The lower leg of a hopping toy frog joins the thigh to the foot. Take the ankle axis as datum, x to the rear and z up, in mm. A 2 mm ankle pin passes through two ears of the foot, 13.4 mm apart. The foot has a level shelf at pin height, from 3.15 to 6.5 mm ahead of the axis, which must carry the crouching frog. In the air the toes drop 20 degrees, until a bar of the foot behind the pin, 3.15 to 4.55 mm from the axis, stops against the leg. A 2 mm knee pin crosses the thigh at (-22.5, 15.1), between faces 3.5 mm apart, and the leg leaves the thigh by a slot 3.8 mm wide. Over the ankle the crouching thigh has a notch right across it. The notch's top is 5.45 mm above the axis and runs from 3.7 mm ahead of it to 3.05 mm behind; below, the notch widens. A guide link, 2 mm thick with a 3.42 mm eye, works at (-19.4, 9.4), from 1.75 to 3.75 mm off the leg's middle plane. It lies on the side toward the body, so left and right legs differ. The foot pushes with 1.2 N, which loads the link with up to 4.4 N. 200,000 are needed a year.

Thin at the knee and wide at the ankle is what the two neighbours demand. I mould it in ABS as a 3.2 mm plate that grows into a block 12.8 mm wide, leaving 0.3 mm to each ear.

The block has a flat underside ahead of the pin, and this rests on the foot's shelf. The frog's weight therefore goes down through a face and needs no separate stop. Round the pin the block is rounded to 2.9 mm radius, so the foot can swing. Behind the pin a flat shoulder, out to 4.3 mm from the axis, meets the foot's bar at 20 degrees.

For the link I put a 3.3 mm peg on each side of the plate. Only one is used, but the same piece then fits either leg and saves a mould. With 4.4 N acting 1.15 mm out, the peg sees 1.4 MPa.

A block this thick would sink as it cools. A curved pocket from each side leaves a 1.1 mm web above the ankle. The bores are 2.12 mm at the knee and 2.2 mm at the ankle.

The model, in CadQuery:

```python
"""Shank, drawn from the side: x to the rear, y up, z across the leg. The origin lies 7.9 mm under the ankle axis."""

import math
import cadquery as cq


def polar(centre, radius, angle):
    return (centre[0] + radius * math.cos(math.radians(angle)), centre[1] + radius * math.sin(math.radians(angle)))


WALL = 1.1
DRAFT = 0.8  # degrees
PIN_D = 2
RUN_PLAY = 0.2
PIVOT_PLAY = 0.12
BODY_SLOPE = 22
KNEE = (-22.5, 23)
CRANK = polar(KNEE, 6.5, -40 - BODY_SLOPE)  # hip, guide rod, crank and knee form a parallelogram
LINK_Z = (-3.75, -1.75)
CRANK_D = 3.3
SHANK_HALF, BLOCK_HALF, BLOCK_TOP, BLOCK_R = 1.6, 6.4, 13.1, 2.9
BLOCK_DRAFT = 0.6
BLOCK_CORING = (2.3, 4.15)  # radii about the ankle
SHANK_ROUNDS = [(KNEE, 2.4), (CRANK, 2.3), ((-3.6, 10.6), 1.9)]
ANKLE = (0, 7.9)


def arc(centre, radius, start, end):
    return [polar(centre, radius, a) for a in (start, (start + end) / 2, end)]


def tangent(first, second):
    """The way from each circle's centre to where an anticlockwise belt leaves the first and meets the second."""
    (a, r), (b, s) = first, second
    return math.degrees(math.atan2(b[1] - a[1], b[0] - a[0]) - math.acos((r - s) / math.dist(a, b)))


def belt(*circles):
    """The outline of a belt that runs anticlockwise round circles (centre, radius)."""
    ways = [tangent(*pair) for pair in zip(circles, circles[1:] + circles[:1])]
    path = cq.Workplane("XY")
    for i, (c, r) in enumerate(circles):
        start, middle, end = arc(c, r, ways[i - 1], ways[i - 1] + (ways[i] - ways[i - 1]) % 360)
        path = path.lineTo(*start) if i else path.moveTo(*start)
        path = path.threePointArc(middle, end)
    return path.close()


x, z = ANKLE
block = (
    cq.Workplane("XY")
    .moveTo(-3.3, BLOCK_TOP)
    .lineTo(-6.2, z)
    .lineTo(x - BLOCK_R, z)
    .threePointArc((x, z - BLOCK_R), (x + BLOCK_R, z))
    .lineTo(4.3, z)
    .lineTo(4.3, z + 1)
    .lineTo(2.7, BLOCK_TOP)
    .close()
)
# the lower half keeps sharp inner corners
rim = block.val()
end_rim = rim.offset2D(-BLOCK_HALF * math.tan(math.radians(BLOCK_DRAFT)), "intersection")[0]
lower_block = cq.Workplane(obj=cq.Solid.makeLoft([rim, end_rim.translate(cq.Vector(0, 0, -BLOCK_HALF))]))

inner = arc(ANKLE, BLOCK_CORING[0], 60, 165)
outer = arc(ANKLE, BLOCK_CORING[1], 165, 60)
pocket = (
    cq.Workplane("XY", origin=(0, 0, -BLOCK_HALF))
    .moveTo(*inner[0])
    .threePointArc(inner[1], inner[2])
    .lineTo(*outer[0])
    .threePointArc(outer[1], outer[2])
    .close()
    .extrude(BLOCK_HALF - WALL / 2, taper=BLOCK_DRAFT)
)

peg = cq.Workplane("XY").center(*CRANK).circle(CRANK_D / 2).extrude(-LINK_Z[0], both=True)
knee_hole = cq.Workplane("XY").center(*KNEE).circle((PIN_D + PIVOT_PLAY) / 2).extrude(10, both=True)
ankle_hole = cq.Workplane("XY").center(*ANKLE).circle((PIN_D + RUN_PLAY) / 2).extrude(10, both=True)

shank = (
    belt(*SHANK_ROUNDS)
    .extrude(SHANK_HALF, both=True, taper=DRAFT)
    .union(block.extrude(BLOCK_HALF, taper=BLOCK_DRAFT))
    .union(lower_block)
    .union(peg)  # a peg on each side serves either leg
    .cut(knee_hole)
    .cut(ankle_hole)
)
# lead-in at both mouths of the ankle hole
shank = (
    shank.faces("<Z or >Z")
    .edges("%CIRCLE")
    .filter(lambda e: abs(e.radius() - (PIN_D + RUN_PLAY) / 2) < 1e-3)
    .chamfer(0.3)
)
shank = shank.cut(pocket).cut(pocket.mirror("XY"))  # behind each ear

result = shank
```
